This part closes the back of a servo motor, carries the shaft's floating bearing and forms the base for the encoder and its cover. Measure from the face against the motor housing, positive away from the motor.

The housing has a 120 H7 register, 6 mm deep, and is 130 mm across with four 85 mm wide lobes. Four M5 tie screws pass 58.5 and 36 mm off the centre lines, in a pinwheel: seen from the encoder cover, each lies anticlockwise of its lobe's centre line. Their heads seat at 6.5 mm and must not stand above 12 mm. The bearing, 20 x 47 x 14, lies from -8 to 6 mm and must slide but not creep round. Behind it a wave spring, 46 mm outside and 2 mm high when loaded, pushes with 120 N. A 13 mm shaft passes out.

The encoder cover seats at 12 mm with a 70 mm bore and four M4 screws, 35.5 and 23 mm off the centre lines, in a pinwheel of the same hand. The encoder's spring plate needs two M3 threads at 17 mm, 29 mm either side of the axis. Both joints must be dust-tight. 5,000 a year.

The bearing has to move along the axis yet not turn in its seat. The bore is therefore 47.02 mm, a sliding fit, with a groove for an O-ring that grips the outer ring. Its floor is at 8 mm, which leaves exactly the 2 mm the wave spring needs.

An A380 die casting forms the rest: a 4 mm web, a 57 mm bearing boss, eight ribs and pockets in the lobes that keep the walls even. Spigots, seats, grooves and holes are machined.

A 119.99 mm spigot enters the housing and a 69.94 mm one enters the cover, each with an O-ring groove. The tie-screw seats are 5.5 mm deep, so the 5 mm heads sink below the face. Two posts, 5 mm high, bring the M3 threads up to the spring plate. The 16 mm hole leaves 1.5 mm all round the shaft.

The part in CadQuery (millimetres):

```python
"""Rear shield."""

from math import atan2, degrees, radians, tan
import cadquery as cq

STOCK = 0.5  # left on a die casting where it is machined
DRAFT, CORE_DRAFT, CAST_R, BLEND = 1.5, 3, 0.8, 0.6
SLIP = 0.06
REGISTER_FIT = 0.01
FLOATING_FIT = 0.02
GLAND_DEPTH = 1.2
GLAND_W = 2.2
CLEAR = {3: 3.4, 4: 4.5, 5: 5.5, 6: 6.6, 8: 9}
PITCH = {3: 0.5, 4: 0.7, 5: 0.8, 6: 1, 8: 1.25}
FLANGE_T = 13
HOUSING_L = 102
SHIELD_T = 12
X_SHIELD = FLANGE_T + HOUSING_L
REAR_BEARING = (20, 47, 14)
FRAME = 130
LOBE_W, WAIST_R = 85, 64
TIE = (58.5, 36)
TIE_SEAT_D, TIE_SEAT = 10, 5.5
REGISTER_D = 120
SPIGOT_H = 5
SPIGOT_BORE = 114
WEB_T, RIB_T, RIBS = 4, 3, 8
X_REAR_BEARING = 107
REAR_BOSS = (57, -10)
SPRING_GAP = 2
LOBE_CORE = (50.5, 38)
CORE_PIN_D = 3.5
COVER_BORE = 70
COVER_SCREW = (35.5, 23)
POST_R = 29


def pinwheel(x, y):
    return [(x, y), (-y, x), (-x, -y), (y, -x)]


TIES = pinwheel(*TIE)
COVER_SCREWS = pinwheel(*COVER_SCREW)
POSTS = [(POST_R, 0), (-POST_R, 0)]


def section(outside, inside=None):
    """The half section between two lines of points (radius, z), or between one and the axis."""
    inside = inside or [(0, outside[0][1]), (0, outside[-1][1])]
    return cq.Workplane("XZ").polyline([*outside, *inside[::-1]]).close()


def band(d1, d2, z, width):
    """The half section of a plain ring or groove."""
    return section([(max(d1, d2) / 2, z), (max(d1, d2) / 2, z + width)], [(min(d1, d2) / 2, z), (min(d1, d2) / 2, z + width)])


def spigot(d, shoulder, end, play=SLIP):
    """Points of a turned spigot that slips into a bore of d, from its shoulder to its chamfered end."""
    r, way = (d - play) / 2, 1 if end > shoulder else -1
    return [(r, shoulder), (r, end - 0.5 * way), (r - 0.5, end)]


def around(points):
    """All that lies outside a turned surface."""
    return section([(FRAME, points[0][1]), (FRAME, points[-1][1])], points)


def leaning(r, z0, z1, angle):
    """A drafted wall: radius r at z0, growing by the angle on the way to z1."""
    return [(r, z0), (r + abs(z1 - z0) * tan(radians(angle)), z1)]


def blind(d, thread):
    """Depth of the tap drill for a full thread of that length."""
    return thread + 3 * PITCH[d]


def tapped(d, thread):
    """A blind hole down from z = 0, with the 140 degree point of its drill; it shows its major diameter."""
    drill, drilled = d - PITCH[d], blind(d, thread)
    wall = [(d / 2, 0), (d / 2, -thread), (drill / 2, -thread), (drill / 2, -drilled)]
    return section(wall, [(0, 0), (0, -drilled - drill / 2 * tan(radians(20)))]).revolve()


def lobed(across, width, waist, corner):
    """Four lobes on a round waist: the outline of housing and rear shield."""
    return (
        cq.Sketch()
        .rect(across, width)
        .rect(width, across)
        .clean()
        .vertices()
        .fillet(corner)
        .reset()
        .circle(waist)
        .clean()
    )


def spokes(inner, outer, z, depth, turn=0):
    """Drafted ribs that reach down from z."""
    lean = 2 * depth * tan(radians(CORE_DRAFT))
    length, width = outer - inner, RIB_T + 1
    rib = (
        cq.Workplane("XY", origin=((inner + outer) / 2, 0, z))
        .rect(length, width)
        .workplane(offset=-depth)
        .rect(length - lean, width - lean)
        .loft()
    )
    return [rib.rotate((0, 0, 0), (0, 0, 1), turn + k * 360 / RIBS) for k in range(RIBS)]


def cored(d, z0, z1):
    """A tapered core pin that enters at z0."""
    return section(leaning(d / 2, z0, z1, -2)).revolve()


def pockets(across, width, inner, ribs, bosses, radius, z0, z1, corner=1.5, draft=2):
    """Cores that keep a casting's walls even: what is left of a cross-shaped outline outside a circle, a cross of ribs and round bosses, from z0 to its floor at z1."""
    middles = (
        cq.Sketch()
        .rect(across - 2 * corner, width - 2 * corner)
        .rect(width - 2 * corner, across - 2 * corner)
        .clean()
        .circle(inner + corner, mode="s")
        .rect(2 * FRAME, ribs + 2 * corner, mode="s")
        .rect(ribs + 2 * corner, 2 * FRAME, mode="s")
        .push(bosses)
        .circle(radius + corner, mode="s")
        .reset()
    )
    cores = []
    for middle in middles:
        if middle.Area() > 5:
            mouth = middle.outerWire().offset2D(corner)
            core = cq.Workplane("XY").newObject(mouth).toPending().extrude(z1 - z0, taper=draft)
            cores.append(core.faces(">Z").edges().fillet(CAST_R).translate((0, 0, z0)))
    return cores


def inside_corners(part):
    """The sharp hollow edges, which a casting has rounded."""
    solid = part.solids().val()
    corners = []
    for edge in solid.Edges():
        faces = edge.ancestors(solid, "Face").Faces()
        if len(faces) == 2 and edge.Length() > 0.01:
            middle = edge.positionAt(0.5)
            a, b = (face.normalAt(middle) for face in faces)
            # beside a hollow edge, a step out of one face and into the other ends in metal
            if a.dot(b) < 0.9 and solid.isInside(middle + (a - b) * 0.01):
                corners.append(edge)
    return corners


REAR_FLOOR = X_REAR_BEARING + REAR_BEARING[2] + SPRING_GAP - X_SHIELD
REAR_BORE = [(REAR_BEARING[1] + FLOATING_FIT, REAR_FLOOR), (16, SHIELD_T)]
REAR_GLAND = (REGISTER_D - 2 * GLAND_DEPTH, -1.5 - GLAND_W, GLAND_W)
COVER_GLAND = (COVER_BORE - 2 * GLAND_DEPTH, SHIELD_T + 1.5, GLAND_W)
CREEP_GLAND = (REAR_BORE[0][0] + 2 * GLAND_DEPTH, X_REAR_BEARING - X_SHIELD + 2, GLAND_W)  # its O-ring keeps the floating ring from creeping round
COVER_THREAD, POST_THREAD = 10.5, 6.5


def rear_shield_casting():
    top = SHIELD_T + SPIGOT_H
    cores = pockets(FRAME - 4, LOBE_W - 5, REGISTER_D / 2 + 1.4, 24, TIES, 7.5, -STOCK, REAR_FLOOR, 1.4)
    shield = (
        cq.Workplane("XY", origin=(0, 0, -STOCK))
        .placeSketch(lobed(FRAME, LOBE_W, WAIST_R + 0.5, 1.5))
        .extrude(SHIELD_T + STOCK, taper=DRAFT)
        .faces(">Z")
        .edges()
        .chamfer(0.6)
    )
    # spigots, bearing boss, ribs and screw bosses
    shield = (
        shield.union(section(leaning(REGISTER_D / 2 + STOCK, -SPIGOT_H, -STOCK, DRAFT)).revolve())
        .cut(section(leaning(SPIGOT_BORE / 2, -SPIGOT_H, REAR_FLOOR, -2)).revolve())
        .union(section(leaning(REAR_BOSS[0] / 2, REAR_BOSS[1], REAR_FLOOR, 2)).revolve())
        .edges("%CIRCLE")
        .filter(lambda e: abs(e.Center().z - REAR_FLOOR) < 0.01)
        .fillet(1.5)
    )
    for rib in spokes(26, 58, REAR_FLOOR + 1, 8, degrees(atan2(*COVER_SCREW[::-1]))):
        shield = shield.union(rib)
    for core in cores:
        shield = shield.cut(core)
    tie_pin = cored(CLEAR[5] - STOCK, SHIELD_T, -STOCK)
    for x, y in TIES:
        shield = shield.cut(tie_pin.translate((x, y, 0)))
    lobe_pin = cored(CORE_PIN_D, -STOCK, REAR_FLOOR)
    for x, y in pinwheel(*LOBE_CORE):
        shield = shield.cut(lobe_pin.translate((x, y, 0)))
    for x, y in COVER_SCREWS:
        shield = shield.union(cq.Workplane(obj=cq.Solid.makeCone(4.2, 4.8, 11, cq.Vector(x, y, REAR_FLOOR - 11))))
    shield = shield.union(
        section(leaning(COVER_BORE / 2 + STOCK, top, SHIELD_T, DRAFT), leaning(COVER_BORE / 2 - WEB_T, top, SHIELD_T, -5)).revolve()
    )
    for x, y in POSTS:
        shield = shield.union(cq.Workplane(obj=cq.Solid.makeCone(4.2, 3.8, SPIGOT_H, cq.Vector(x, y, SHIELD_T))))
    shield = shield.cut(
        section(
            [
                *leaning(REAR_BEARING[1] / 2 - STOCK, REAR_BOSS[1], REAR_FLOOR - STOCK, -DRAFT),
                *leaning(7.6, REAR_FLOOR - STOCK, SHIELD_T, -CORE_DRAFT),
            ]
        ).revolve()
    )
    return shield.newObject(inside_corners(shield)).fillet(BLEND)


top = SHIELD_T + SPIGOT_H
seat_r, neck_r = REAR_BORE[0][0] / 2, REAR_BORE[1][0] / 2
rear_bore = [
    (seat_r + 0.5, REAR_BOSS[1]),
    (seat_r, REAR_BOSS[1] + 0.5),
    (seat_r, REAR_FLOOR),
    (neck_r + 0.5, REAR_FLOOR),
    (neck_r, REAR_FLOOR + 0.5),
    (neck_r, SHIELD_T),
]
shield = (
    rear_shield_casting()
    .cut(around(spigot(REGISTER_D, 0, -SPIGOT_H, REGISTER_FIT)).revolve())
    .cut(around(spigot(COVER_BORE, SHIELD_T, top)).revolve())
    .cut(band(FRAME, *REAR_GLAND).revolve())
    .cut(band(FRAME, *COVER_GLAND).revolve())
    .cut(section(rear_bore).revolve())
    .cut(band(0, *CREEP_GLAND).revolve())
    .copyWorkplane(cq.Workplane("XY", origin=(0, 0, SHIELD_T)))
    .pushPoints(TIES)
    .cboreHole(CLEAR[5], TIE_SEAT_D, TIE_SEAT)
)
for x, y in COVER_SCREWS:
    shield = shield.cut(tapped(4, COVER_THREAD).translate((x, y, SHIELD_T)))
for x, y in POSTS:
    shield = shield.cut(tapped(3, POST_THREAD).translate((x, y, top)))

result = shield
```
